- Half of a pair of hand pliers that punch dental rubber sheet. It carries a turning die wheel and encloses the other lever's tongue.
- Datum: pivot at 0,0; handle toward +x; jaw toward −x, its mouth face at y = −7, mouth above.
- Tongue: 3.5 mm thick. With parallel jaws, the other lever thickens to 8 mm beyond two planes 14.5 mm from the pivot, normals 28° below +x. Its heel must stop on a wall at x = 12, y = 1 to 7.5.
- Hinge pin: 3.45 mm, with a 3 mm tail; both ends 4.5 mm, countersunk at 90°, flush.
- On the jaw face: M3 wheel screw at x = −39; M2.5 spring screw at −26; 2 mm slugs drop at −46.25; at −43 a 2 mm ball, centre 0.58 mm below the face, on a coil 1.9 mm wide and 3.46 mm long.
- Loads: 300 N at x = 90, 584 N at x = −46.25.
- Steam at 134 °C. 4,000 a year.

The lever needs strength, a close slot and rustproof steel, so it is drop forged from 420 stainless and hardened to 45 HRC. The volume carries a forging die.

- **Joint:** the block is 8 mm thick, like the other lever. A 3.55 mm slot leaves the tongue 0.05 mm of play and two 2.2 mm cheeks, thin enough to be spread hot for the other jaw to pass. The cheeks end 14.1 mm from the pivot, 0.4 mm short of the other lever's shoulders. The slot's end at x = 12 is the opening stop.
- **Handle:** its root sees 300 × 70 / 32 mm³ = 656 MPa, about half the yield. It widens to 12.5 mm for the palm.
- **Jaw:** at the M2.5 hole it is 6.3 mm deep, and the stress is about 350 MPa.
- **Detent:** the 2.1 mm bore is 4.8 mm deep, which is the room that ball and coil take. A 1 mm drain runs on through the jaw.
- **Slugs:** they leave by a 2.5 mm hole.

The part in FreeCAD (millimetres):

```python
"""Die lever. The outer lever, with its cheeks closed."""

from math import pi, radians, sin, sqrt, tan
import FreeCAD as App
import Part
from FreeCAD import Vector

THICK = 8
EDGE_R, CORNER_R, INSIDE_R, THROAT_R = 1, 1.5, 2, 3.5
BLOCK_X, BLOCK_Y, BLOCK_FLARE = 18, 7.5, 0.5  # the joint block's end, its half width, its widening toward the handle
CHEEK_X, SHOULDER_ANGLE = 12, 28
NOSE_X, NOSE_Y = -19, 0.8
NOTCH_X = CHEEK_X + (BLOCK_Y + NOSE_Y) * tan(radians(SHOULDER_ANGLE))
THROAT_X, JAW_Y = -21, -7  # the jaw's inner face
TIP_X, TIP_Y, CROWN_R = -51, -12.5, 5  # the jaw's end is crowned across its thickness
KNEE_X, KNEE_Y, WAIST_X = -19, -13.5, -12.5
ROOT_X, ROOT_Y = 21, 1.7  # where the handle's inner face leaves the block
NOTCH = [(BLOCK_X, BLOCK_Y + BLOCK_FLARE, CORNER_R), (-CHEEK_X, BLOCK_Y, 0), (-NOTCH_X, -NOSE_Y, INSIDE_R)]
JAW = [(NOSE_X, -NOSE_Y, 0), (THROAT_X, JAW_Y, THROAT_R), (TIP_X, JAW_Y, CORNER_R), (TIP_X, TIP_Y, CORNER_R),
       (KNEE_X, KNEE_Y, CORNER_R), (WAIST_X, -BLOCK_Y, THROAT_R)]
REAR = [(CHEEK_X, -BLOCK_Y, 0), (NOTCH_X, NOSE_Y, INSIDE_R), (ROOT_X, ROOT_Y, CORNER_R)]
HEAD = NOTCH + JAW + REAR
HANDLE_SPINE = [(17.5, 4.4), (45, 13), (70, 20.5), (90, 22.5), (106, 20), (119, 14)]
HANDLE_ROOT, HANDLE_WIDEST = Vector(6.6, 7.8, 0), Vector(5.6, 12.5, 0)  # depth and width
HANDLE_GRIP, HANDLE_END = 0.85, 0.85  # shares of its length: where it is widest, where it begins to round off
HANDLE_SECTION = [(-0.47, 0.27), (-0.42, 0.44), (-0.25, 0.5), (0.12, 0.45), (0.4, 0.27)]  # one side of the D, in shares of depth and width
TONGUE, JOINT_PLAY = 3.5, 0.05  # the cheeks are closed tight on the tongue, and the joint is lapped to this play
SLOT, SLOT_R = TONGUE + JOINT_PLAY, 0.5  # the heel's edges are chamfered to clear the slot's round corners
SLOT_X, SLOT_L = (CHEEK_X - NOTCH_X) / 2, CHEEK_X + NOTCH_X
STOP_Y = 1  # the slot's rear wall, which is the open stop, reaches in to here
PIN_D = 3.5
PIN_TAIL = 3
PIN_HEAD = 4.5
WHEEL_X = -39
DIE_R = 7.25
RELIEF_D = 2.5
PUNCH_X = WHEEL_X - DIE_R
WHEEL_SCREW_M = 3
DETENT_R = 4
DETENT_BORE, DETENT_DEPTH, DRAIN_D = 2.1, 4.8, 1  # the drain lets wash water out and oil in
DETENT_X = WHEEL_X - DETENT_R
LEAF_SCREW_X = -26
LEAF_SCREW_M = 2.5


def jaw_hole(x, d, depth):
    """A hole in the jaw, sunk from its inner face."""
    return Part.makeCylinder(d / 2, depth, Vector(x, JAW_Y, 0), Vector(0, -1, 0))


def outline(corners):
    """A polygon with a radius of its own at each corner."""
    points = [Vector(x, y, 0) for x, y, _ in corners]
    turns = []
    for k, (_, _, radius) in enumerate(corners):
        corner = points[k]
        back = (points[k - 1] - corner).normalize()
        ahead = (points[(k + 1) % len(points)] - corner).normalize()
        half = back.getAngle(ahead) / 2
        reach = radius / tan(half)
        middle = corner + (back + ahead).normalize() * (radius / sin(half) - radius)
        turns.append((corner + back * reach, middle, corner + ahead * reach))
    edges = []
    for k, (start, middle, end) in enumerate(turns):
        edges.append(Part.LineSegment(turns[k - 1][2], start).toShape())
        if corners[k][2]:
            edges.append(Part.Arc(start, middle, end).toShape())
    return Part.Face(Part.Wire(edges))


def even_spline(points, tangent):
    """A cubic spline that takes one unit of parameter from point to point, with the same tangent at both ends."""
    last = len(points) - 1
    poles = [points[0], points[0] + tangent * (1 / 3), *points[1:-1], points[-1] - tangent * (1 / 3), points[-1]]
    curve = Part.BSplineCurve()
    curve.buildFromPolesMultsKnots(
        poles, [4] + [1] * (last - 1) + [4], [float(k) for k in range(last + 1)], False, 3
    )
    # move the inner poles until the curve runs through the points
    for _ in range(60):
        misses = [points[k] - curve.value(float(k)) for k in range(1, last)]
        for pole, miss in enumerate(misses, 3):
            curve.setPole(pole, curve.getPole(pole) + miss)
    return curve


def handle(stations=24):
    """A bowed D section, flat inside but for its draft and domed under the hand, that widens toward its rounded end."""
    curve = Part.BSplineCurve()
    curve.interpolate([Vector(x, y, 0) for x, y in HANDLE_SPINE])
    spine = curve.toShape()
    shape = [(-0.5, 0), *HANDLE_SECTION, (0.5, 0), *((u, -v) for u, v in reversed(HANDLE_SECTION)), (-0.5, 0)]
    up = Vector(0, 0, 1)
    sections = []
    for k in range(stations):
        t = sin(pi / 2 * k / (stations - 0.5))
        end = sqrt(1 - (max(t - HANDLE_END, 0) / (1 - HANDLE_END)) ** 2)
        size = HANDLE_ROOT + (HANDLE_WIDEST - HANDLE_ROOT) * sin(pi / 2 * t / HANDLE_GRIP) ** 2
        place = spine.getParameterByLength(t * spine.Length)
        origin = spine.valueAt(place)
        across = up.cross(spine.tangentAt(place))
        points = [origin + across * (u * size.x * end) + up * (v * size.y * end) for u, v in shape]
        section = even_spline(points, up * (shape[1][1] * size.y * end))
        sections.append(Part.Wire([section.toShape()]))
    return Part.makeLoft(sections, True, False, False, 8)


def in_notch(edge):
    center = edge.CenterOfMass
    return NOSE_X <= center.x <= -CHEEK_X and -2 * NOSE_Y <= center.y <= BLOCK_Y


def lever():
    """What the two levers have in common. All edges are rounded but those of the notch behind the throat."""
    head = outline(HEAD).extrude(Vector(0, 0, THICK))  # the forging's draft is milled off the head
    head = head.translated(Vector(0, 0, -THICK / 2))
    rims = [edge for edge in head.Edges if edge.BoundBox.ZLength < THICK / 2 and not in_notch(edge)]
    head = head.makeFillet(EDGE_R, rims)

    top = Vector(TIP_X + CROWN_R, 0, CROWN_R)
    bottom = Vector(TIP_X + CROWN_R, 0, -CROWN_R)
    away = Vector(-4 * CROWN_R, 0, 0)
    arc = Part.Arc(top, Vector(TIP_X, 0, 0), bottom).toShape()
    sides = Part.makePolygon([bottom, bottom + away, top + away, top])
    crown = Part.Face(Part.Wire([arc] + sides.Edges)).extrude(Vector(0, KNEE_Y, 0))
    return head.cut(crown).fuse(handle())


# the slot of the box joint
slot = Part.makeBox(SLOT_L, -2 * KNEE_Y, SLOT, Vector(SLOT_X - SLOT_L / 2, KNEE_Y, -SLOT / 2))
slot = slot.makeFillet(SLOT_R, [edge for edge in slot.Edges if edge.BoundBox.YLength > SLOT])
# it runs out under the stop
runout = Part.makeBox(ROOT_X, 2 * BLOCK_Y, SLOT, Vector(0, STOP_Y - 2 * BLOCK_Y, -SLOT / 2))
part = lever().cut(slot).cut(runout)

for z, d in ((THICK / 2, PIN_D), (-THICK / 2, PIN_TAIL)):
    face, inward = Vector(0, 0, z), Vector(0, 0, -z)
    part = part.cut(Part.makeCylinder(d / 2, THICK / 2, face, inward))
    part = part.cut(Part.makeCone(PIN_HEAD / 2, 0, PIN_HEAD / 2, face, inward))

# two tapped holes, a way out for the slugs, and the drain
for x, d in ((WHEEL_X, WHEEL_SCREW_M), (LEAF_SCREW_X, LEAF_SCREW_M), (PUNCH_X, RELIEF_D), (DETENT_X, DRAIN_D)):
    part = part.cut(jaw_hole(x, d, THICK))
part = part.cut(jaw_hole(DETENT_X, DETENT_BORE, DETENT_DEPTH))

result = part.removeSplitter()
Part.show(result)
```
